- Output member of a leg's lift joint: takes torque from a ring gear and passes it to the thigh's yoke.
- Datum: the joint's axis, and the collar's inner face.
- Yoke end: flat on the datum face, 24 mm wide, 28 to 35 mm from the axis, with two M3 threads 14 mm apart at 31.5 mm.
- Bearing: outer ring 32 mm, from 0 to 4 mm, free to slide; behind it a wave washer 31.6 / 28.4 mm, 1.2 mm high when it presses with 50 N.
- A fixed 25 mm nose reaches 6.5 mm in.
- Ring gear: a 33.9 mm square with 9 mm corner radii, from 6.6 to 14.1 mm, bedded in retaining compound that takes up the play at its flats.
- End cover: 44 mm, on a face at 15 mm, with a round 33.9 mm spigot 0.8 mm long and four M2 screws on a 38 mm circle.
- Torque: 8.8 N m, both ways.
- Grease inside, dust outside. 12 a year, no tooling.

The torque path decides the shape: ring gear, pocket, lug, two screws. The screws pass it to the yoke as a couple: over their 14 mm, 8.8 N m is 630 N on each M3. On the cone of a sunk head, some 8.7 mm2 seen from the side, that is 73 MPa. Aluminium 6061-T6, which yields at 240 MPa or more, carries that easily. A lug on a round body at 12 a year means milling from a block, in two set-ups, then anodising.

From the inner side a 32.012 mm seat, 5.2 mm deep, lets the bearing's ring slide and holds the washer at its working height. From the outer side a 34 mm square pocket takes the gear, so four flats carry the torque without keys or pins. Between them stays a 1.4 mm web with a 28.4 mm hole. It backs both washer and gear, and clears the nose.

The body is 44 mm across. That leaves 1.7 mm outside the pocket's corners and 5 mm at the middle of each flat, where the four M2 threads go. The same flats centre the cover's round spigot. The lug is 6 mm thick, enough to sink the M3 heads.

The part in CadQuery (millimetres):

```python
"""Lift drive collar. The four flats of its pocket take the ring gear's torque, and centre the cover."""

import math
import cadquery as cq

PITCH = {2: 0.4, 2.5: 0.45, 3: 0.5, 4: 0.7}
CLEARANCE = {2: 2.2, 2.5: 2.7, 3: 3.2, 4: 4.3}
SINK = {2: 4.5, 2.5: 5.6, 3: 6.7, 4: 9}  # heads of ISO 10642
PLAY = 0.1
FLOAT = 0.012
LEAD = 0.3  # lead-in chamfer
BEARING_D = 32
BEARING_W = 4
WAVE_BORE = 28.4
WAVE_H = 1.2
COLLAR_D = 44
COLLAR_W = 15
COLLAR_WEB = (BEARING_W + WAVE_H, 9)
COLLAR_CUP = 34
LUG_W = 24
LUG_T = 6
LUG_R = 3
LUG_PITCH = 14
LIFT_LUG = 36
COVER_PCD = 38
COVER_SPIGOT = 0.8
COVER_TAP = 5
ANNULUS_W = 7.5
ANNULUS_CORNER = 9
ANNULUS_SEAT = COLLAR_W - COVER_SPIGOT - PLAY - ANNULUS_W  # from the collar's inner face
YOKE_X = 28
YOKE_T = 7
LIFT_SCREW = YOKE_X + YOKE_T / 2


def rim(part, d, z):
    """The round edge of that diameter at that height."""
    return part.edges("%CIRCLE").filter(lambda e: abs(e.radius() - d / 2) < 1e-3 and abs(e.arcCenter().z - z) < 1e-3)


def tapped(part, points, d, depth):
    """Blind tapped holes at the points of the current workplane."""
    return (
        part.pushPoints(points).hole(d, depth)
        .pushPoints(points).hole(d - PITCH[d], depth + 2 * PITCH[d])
    )


def sunk(part, points, d, depth):
    """Holes for countersunk screws at the points of the current workplane."""
    return part.pushPoints(points).cskHole(CLEARANCE[d], SINK[d], 90, depth)


def circle_of(pcd, count, start=0):
    return [(pcd / 2 * math.cos(a), pcd / 2 * math.sin(a)) for a in (math.radians(start + 360 * i / count) for i in range(count))]


COVER_HOLES = circle_of(COVER_PCD, 4)


def collar(lug, screws, seat, edge):
    """Inner face on z = 0, with a lug along +x and a seat in which the bearing's outer ring slides."""
    ring = (
        cq.Workplane("XY")
        .box(lug, LUG_W, LUG_T, centered=(False, True, False))
        .edges("|Z").edges(">X").fillet(LUG_R)
        .union(cq.Workplane("XY").circle(COLLAR_D / 2).extrude(LUG_T))
        .edges("|Z").edges("<X").fillet(LUG_R + 1)  # a cutter's radius
        .union(cq.Workplane("XY").circle(COLLAR_D / 2).extrude(COLLAR_W))
        .cut(cq.Workplane("XY").circle((BEARING_D + FLOAT) / 2).extrude(seat))
    )
    ring = rim(ring, BEARING_D + FLOAT, 0).chamfer(LEAD)
    ring = rim(ring, COLLAR_D, COLLAR_W).chamfer(edge)
    lug_face = ring.copyWorkplane(cq.Workplane("XY", origin=(0, 0, LUG_T)))
    return sunk(lug_face, [(screws, -LUG_PITCH / 2), (screws, LUG_PITCH / 2)], 3, LUG_T)


def drive_collar(lug, screws):
    """A shoulder backs the wave washer; the cover is screwed to its outer face."""
    ring = collar(lug, screws, COLLAR_WEB[0], LEAD)
    outer_face = ring.copyWorkplane(cq.Workplane("XY", origin=(0, 0, COLLAR_W)))
    return tapped(outer_face, COVER_HOLES, 2, COVER_TAP)


pocket = (
    cq.Workplane("XY", origin=(0, 0, ANNULUS_SEAT))
    .rect(COLLAR_CUP, COLLAR_CUP)
    .extrude(COLLAR_W)
    .edges("|Z").fillet(ANNULUS_CORNER)
)

result = (
    drive_collar(LIFT_LUG, LIFT_SCREW)
    .cut(cq.Workplane("XY").circle(WAVE_BORE / 2).extrude(COLLAR_W))
    .cut(pocket)
)
```
